- Floor of a quadcopter's centre box, 36 mm deep inside. It ties in arms, legs, packs and tank, and cools four speed controllers.
- Datum: box centre; arms lie on the diagonals.
- Corner blocks, 36 x 54, centred 214 out: M3 at ±14 along, ±22.5 across; 3 mm pins at ±22.5. Tube clamps: M3 at 167 out, ±13.5.
- On all four sides: wall faces at 150, M3 at (±66, 145); controllers at 117, M3 at ±26, ±12; M4 spacers at (±24, 66).
- The front wall (−y) lets no air in for its controller.
- Pack holders: M4 at (±80 and ±124, ±60).
- M3: board (±48, ±14); fuse (±13, −15); sockets (±56, 117); rangefinder (−70 and −40, −128).
- Grommets: 12 mm at (±9, 34); 16 mm at (−63, −6), (52, −136), (−55, −128).
- Load in its plane at each corner: 950 N from the arm at full thrust, 2000 N from the leg in a landing at 1.5 m/s. Outdoors.
- Two a year.

The arms and legs load this plate along its own plane, so it can be thin. I take 2 mm of 7075-T6: a lug 54 mm wide keeps 47 mm beside two screw holes, so the landing's 2000 N gives 2000 / (47 x 2) = 21 MPa, and full thrust half of that.

Aluminium also suits the second job. The controllers are screwed flat on it, and their heat spreads through the sheet to the air below.

The outline is a 300 mm square with four lugs that reach 232 mm from the centre, just covering the corner blocks. All its corners have a 2.5 mm radius. Everything is an outline or a through hole, so a laser cuts the piece in one go and nothing is bent; black anodising follows.

Holes are 3.4 mm for M3, 4.5 for M4 and 3.2 for the pins. Grommet holes are 0.2 mm over size. Since the front controller gets no air through its wall, a 32 x 8 slot lies ahead of it and a 22 x 10 slot beside each end.

The model, in CadQuery:

```python
"""Lower plate. Also the heat sink of the four speed controllers, which are screwed flat on it."""

import math

import cadquery as cq

SIDES = (-1, 1)
M3_CLEAR, M4_CLEAR = 3.4, 4.5
GROMMET_HOLE = 12.2
WIDE_GROMMET_HOLE = 16.2
PIN_CLEAR = 3.2
BOX_HALF = 150
PLATE_T, PLATE_R = 2, 2.5
WALL_SCREW_X = 66
WALL_SCREW_IN = 5
NOSE_VENT, NOSE_VENT_Y, END_VENT, END_VENT_AT = (32, 8), -141.5, (22, 10), (42, -108)  # ahead of and beside the front speed controller
SPACER_AT = (24, 66)
ARM_ANGLES = (-135, -45, 45, 135)
BLOCK_R, BLOCK_L, BLOCK_W = 214, 36, 54
BLOCK_BOLTS = [(x, y) for x in (-14, 14) for y in (-22.5, 22.5)]
BLOCK_PINS = [(0, s * 22.5) for s in SIDES]  # dowels into the lower plate
SADDLE_R = 167
CLAMP_BOLTS = [(0, s * 13.5) for s in SIDES]
BOARD_HOLES = (48, 14)
MAIN_AT = (9, 34)
ESC_Y = 117
ESC_SCREWS = (26, 12)
MAIN_PADS, PAYLOAD_GROMMET_AT, CAMERA_GROMMET_AT = [(-MAIN_AT[0], MAIN_AT[1]), MAIN_AT], (-63, -6), (52, -136)
SOCKETS_Y = 117
SOCKETS_BOLT_X = 56
PACK_X = 102
HOLDER_SCREWS = (22, 60)
MAIN_FUSE_Y = -15
MAIN_FUSE_BOLT_X = 13
FINDER_AT = (-55, -128)
FINDER_BOLT_X = 15


def four(x, y):
    return [(a * x, b * y) for a in SIDES for b in SIDES]


def turned(points, angles=(0, 90, 180, 270)):
    turns = [(math.cos(math.radians(a)), math.sin(math.radians(a))) for a in angles]
    return [(x * c - y * s, x * s + y * c) for c, s in turns for x, y in points]


def on_corners(points, radius):
    return turned([(radius + x, y) for x, y in points], ARM_ANGLES)


SPACERS = turned([(s * SPACER_AT[0], SPACER_AT[1]) for s in SIDES])
WALL_SCREWS = turned([(s * WALL_SCREW_X, WALL_SCREW_IN - BOX_HALF) for s in SIDES])
CORNER_BOLTS = on_corners(BLOCK_BOLTS, BLOCK_R)
SADDLE_BOLTS = on_corners(CLAMP_BOLTS, SADDLE_R)
ESC_HOLES = turned([(x, y - ESC_Y) for x, y in four(*ESC_SCREWS)])  # the first four, at the nose, also carry the camera
HOLDER_HOLES = [(s * PACK_X + x, y) for s in SIDES for x, y in four(*HOLDER_SCREWS)]
FINDER_BOLTS = [(FINDER_AT[0] + s * FINDER_BOLT_X, FINDER_AT[1]) for s in SIDES]
SOCKETS_BOLTS = [(s * SOCKETS_BOLT_X, SOCKETS_Y) for s in SIDES]
FUSE_BOLTS = [(s * MAIN_FUSE_BOLT_X, MAIN_FUSE_Y) for s in SIDES]
SENSOR_GROMMETS = [PAYLOAD_GROMMET_AT, CAMERA_GROMMET_AT, FINDER_AT]
CORNER_PINS = on_corners(BLOCK_PINS, BLOCK_R)
LOWER_PLATE_HOLES = {
    M3_CLEAR: CORNER_BOLTS + SADDLE_BOLTS + WALL_SCREWS + ESC_HOLES + FINDER_BOLTS + SOCKETS_BOLTS + FUSE_BOLTS + four(*BOARD_HOLES),
    M4_CLEAR: SPACERS + HOLDER_HOLES, GROMMET_HOLE: MAIN_PADS, WIDE_GROMMET_HOLE: SENSOR_GROMMETS, PIN_CLEAR: CORNER_PINS}


def plate_blank():
    """Blocks and saddles tie the two plates into one beam: an arm's moment pulls on one and pushes on the other, 950 N at full thrust."""
    blank = cq.Workplane("XY").rect(2 * BOX_HALF, 2 * BOX_HALF).extrude(PLATE_T)
    for angle in ARM_ANGLES[:2]:
        arm = cq.Workplane("XY").rect(2 * BLOCK_R + BLOCK_L, BLOCK_W).extrude(PLATE_T)
        blank = blank.union(arm.rotate((0, 0, 0), (0, 0, 1), angle))
    return blank.edges("|Z").fillet(PLATE_R)


plate = (
    plate_blank()
    .pushPoints([(0, NOSE_VENT_Y)])  # air for the front controller; the other three have slots in their walls
    .slot2D(*NOSE_VENT)
    .cutBlind(PLATE_T)
    .pushPoints([(s * END_VENT_AT[0], END_VENT_AT[1]) for s in SIDES])
    .slot2D(*END_VENT, angle=90)
    .cutBlind(PLATE_T)
)
for d, places in LOWER_PLATE_HOLES.items():
    plate = plate.pushPoints(places).circle(d / 2).cutBlind(PLATE_T)

result = plate
```
